A servo's lead leaves through its end wall, and people will unplug it by tugging the wires. Please design the piece that holds and seals the lead there. It also has to keep puddle water out and spare the wires a sharp bend at the wall.

The lead is a flat ribbon of three 1.2 mm PVC wires side by side. The wall is 1.2 mm thick; its outer face is the datum. The opening is 4.8 mm wide and 2.4 high, centred on the ribbon. It is a notch in the lower housing, closed on top by the edge of the upper one, so the piece can be laid in sideways before the case is shut. Inside, a circuit board's edge begins 2.15 mm from the datum. We need 100,000 a year.

Grip and seal both come from squeezing something soft, so the relief is moulded in TPE. Its neck is 5.05 x 2.65 mm in an opening of 4.8 x 2.4. The three joined bores are 1.1 mm for 1.2 mm wires. Closing the case thins the walls above and below the wires from 0.78 to 0.6 mm, about 22 %, and presses them into the ribbon's grooves.

Flanges of 6.2 x 3.8 mm on both sides of the wall overlap the opening by 0.7 mm all round and keep the piece from being pulled through. The outer one is 1.1 mm thick. The inner one is 0.8 and ends 2.0 mm from the datum, just short of the board.

Outside, a nose 2 mm long tapers from 2.9 to 2.4 mm in height, so the wires bend over soft material. How hard a tug the grip holds has to be tested.

The mould parts in the ribbon's plane, and a side core forms the bores.

CAD program (CadQuery, mm):

```python
"""Strain relief. Along x, from the case wall's outer face at x = 0; the nose points to -x."""

import cadquery as cq

WALL = 1.2
EDGE_R = 0.4
SEAM_LOW = 6.6
WIRE_D, LEAD_Z = 1.2, 5.4
FLANGE_T, FLANGE_H = 1.1, 3.8
NOSE_L, NOSE_ROOT_H, NOSE_TIP_H = 2, 2.9, 2.4
NECK_H, INNER_FLANGE_T = 2 * (SEAM_LOW - LEAD_Z), 0.8
NECK_NIP, WIRE_NIP = 0.25, 0.1  # the case squeezes the neck's walls by 22 % onto the ribbon
WIRE_WEB = 0.4  # the opening between two wires
RIBBON_EXTRA = 2 * WIRE_D  # the relief is so much wider than high


def ribbon_outline():
    """The relief's bore fills the ribbon's grooves, so that it grips and seals"""
    return (
        cq.Sketch()
        .push([(-WIRE_D, 0), (0, 0), (WIRE_D, 0)])
        .circle((WIRE_D - WIRE_NIP) / 2)
        .reset()
        .rect(RIBBON_EXTRA, WIRE_WEB)
        .clean()
    )


def rounded_outline(high):
    return cq.Sketch().rect(high + RIBBON_EXTRA, high).vertices().fillet(EDGE_R).reset()


outer_flange = (
    cq.Workplane("YZ", origin=(-FLANGE_T, 0, 0))
    .placeSketch(rounded_outline(FLANGE_H))
    .extrude(FLANGE_T)
)
inner_flange = (
    cq.Workplane("YZ", origin=(WALL, 0, 0))
    .placeSketch(rounded_outline(FLANGE_H))
    .extrude(INNER_FLANGE_T)
)
neck = (
    cq.Workplane("YZ")
    .rect(NECK_H + RIBBON_EXTRA + NECK_NIP, NECK_H + NECK_NIP)
    .extrude(WALL)
)
nose = (
    cq.Workplane("YZ", origin=(-FLANGE_T - NOSE_L, 0, 0))
    .placeSketch(
        rounded_outline(NOSE_TIP_H),
        rounded_outline(NOSE_ROOT_H).moved(cq.Location(cq.Vector(0, 0, NOSE_L))),
    )
    .loft()
)
bore = cq.Workplane("YZ").placeSketch(ribbon_outline()).extrude(2 * NOSE_L, both=True)

result = outer_flange.union(neck).union(inner_flange).union(nose).cut(bore)
```
